A lancing pen is carried in a tunic pocket and needs a clip. The datum is the rear face of the clip's fixing, on the pen's axis. The fixing is clamped between the barrel's rear end, 10 mm across, and the rim of a screwed collar, also 10 mm. The gap between them is 0.5 mm, and the collar's 8.0 mm land passes through to centre the clip. Forward of this the clip reaches along the 10 mm barrel. Its foot is a separate half-round brass bead of 2.4 mm diameter, with a peg 1.2 mm across and 0.5 mm long, centred 43.3 mm ahead of the datum. The bead must press lightly on the barrel with no cloth under it. The clip is gold-coloured, wiped with alcohol, flexed several times a day, and made 100,000 times a year.

A clip that flexes daily has to be a spring, so it is pressed from 0.5 mm steel C45 strip and hardened after forming. Nickel plate keeps alcohol and sweat off the steel, and a thin coat of gold over it gives the colour. Gold alone is porous, and the steel would rust through it.

The strip's thickness fills the 0.5 mm clamping gap exactly. The fixing is a flat eye, 10 mm outside with an 8.1 mm hole, which centres on the collar's land with 0.05 mm all round. From the eye a 6 mm wide neck rises and bends into the leaf, which is 44.5 mm long.

The leaf's sides are turned down. They stiffen it, so it springs mainly at the bent root. Over the first 31 mm their lower edge stays about 1.7 to 2.7 mm above the barrel, which is room for cloth. The tip is formed 0.4 mm lower than the bead allows, and that is the preload. The bead's peg is soldered into the tip.

The part in CadQuery (millimetres):

```python
"""Clip."""

import math
import cadquery as cq

BODY_D = 10
EDGE = 0.2
CLIP_T, CLIP_L, CLIP_R, CLIP_TIP_R, CLIP_LEAN = 0.5, 44.5, 1, 1.1, 12
CLIP_ROOT_W, CLIP_ROOT_L, CLIP_NECK_W = 6.6, 4.5, 6
CLIP_SIDE = [(-6.5, 3), (-10, 2), (-14, 1.4), (-19, 1.8), (-24, 2.6), (-28.5, 2.8), (-33, 2.6), (-38, 2)]
CLIP_BACK = [(0, 8.7), (-18, 9), (-CLIP_L, 7.2)]
CLIP_HEM = [(-CLIP_T, 7.4), (-6.5, 7.5), (-14, 7.7), (-24, 7.4), (-31.5, 6.7)]
CLIP_BEAD_D = 2.4
CLIP_PRELOAD = 0.4
CLIP_BEAD_Z = (BODY_D + CLIP_BEAD_D) / 2
CLIP_STEP = [(-32.5, 6.2), (-41, CLIP_BEAD_Z - CLIP_PRELOAD), (-CLIP_L - EDGE, CLIP_BEAD_Z - CLIP_PRELOAD)]
EYE_D = 8.1


def leaf_form(inset, foot):
    """The solid that the clip's leaf is a skin of, from height foot up; inset by the strip for its inside."""
    lean, r, half = math.radians(CLIP_LEAN), CLIP_TIP_R - inset, CLIP_ROOT_W / 2 - inset
    tip_x = CLIP_TIP_R - CLIP_L
    nose = (tip_x - r * math.sin(lean), r * math.cos(lean))
    mid = (lean + math.pi / 2) / 2
    back = cq.Edge.makeThreePointArc(*[cq.Vector(x, z, 0) for x, z in CLIP_BACK])
    center = back.arcCenter()
    back_form = (
        cq.Workplane("XZ")
        .moveTo(center.x, center.y)
        .circle(back.radius() - inset)
        .extrude(CLIP_ROOT_W, both=True)
    )
    return (
        cq.Workplane("XY", origin=(0, 0, foot))
        .moveTo(-inset, 0)
        .lineTo(-inset, half)
        .lineTo(-CLIP_ROOT_L, half)
        .spline(
            [(x, y - inset) for x, y in CLIP_SIDE] + [nose],
            tangents=[(-1, 0), (-math.cos(lean), -math.sin(lean))],
            includeCurrent=True,
        )
        .threePointArc((tip_x - r * math.sin(mid), r * math.cos(mid)), (inset - CLIP_L, 0))
        .mirrorX()
        .extrude(2 * BODY_D)
        .edges("|Z and >X")
        .fillet(r)
        .intersect(back_form)
        .faces(">Z")
        .edges()
        .fillet(CLIP_R - inset)
    )


# lower edge of the turned-down sides
hem = (
    cq.Workplane("XZ")
    .moveTo(*CLIP_HEM[0])
    .spline(CLIP_HEM[1:], includeCurrent=True)
    .polyline(CLIP_STEP + [(CLIP_STEP[-1][0], 0), (-CLIP_T, 0)], includeCurrent=True)
    .close()
    .extrude(CLIP_ROOT_W, both=True)
)

neck = (
    cq.Workplane("YZ")
    .pushPoints([(side * CLIP_NECK_W, CLIP_HEM[0][1] - BODY_D / 2) for side in (1, -1)])
    .rect(CLIP_NECK_W, BODY_D)
    .extrude(-CLIP_T)
)

eye = cq.Workplane("YZ").circle(BODY_D / 2).extrude(-CLIP_T)
eye_hole = cq.Workplane("YZ").circle(EYE_D / 2).extrude(-CLIP_T)

clip = (
    leaf_form(0, 0)
    .cut(leaf_form(CLIP_T, -1))
    .cut(hem)
    .cut(neck)
    .union(eye)
    .cut(eye_hole)
)

result = clip
```
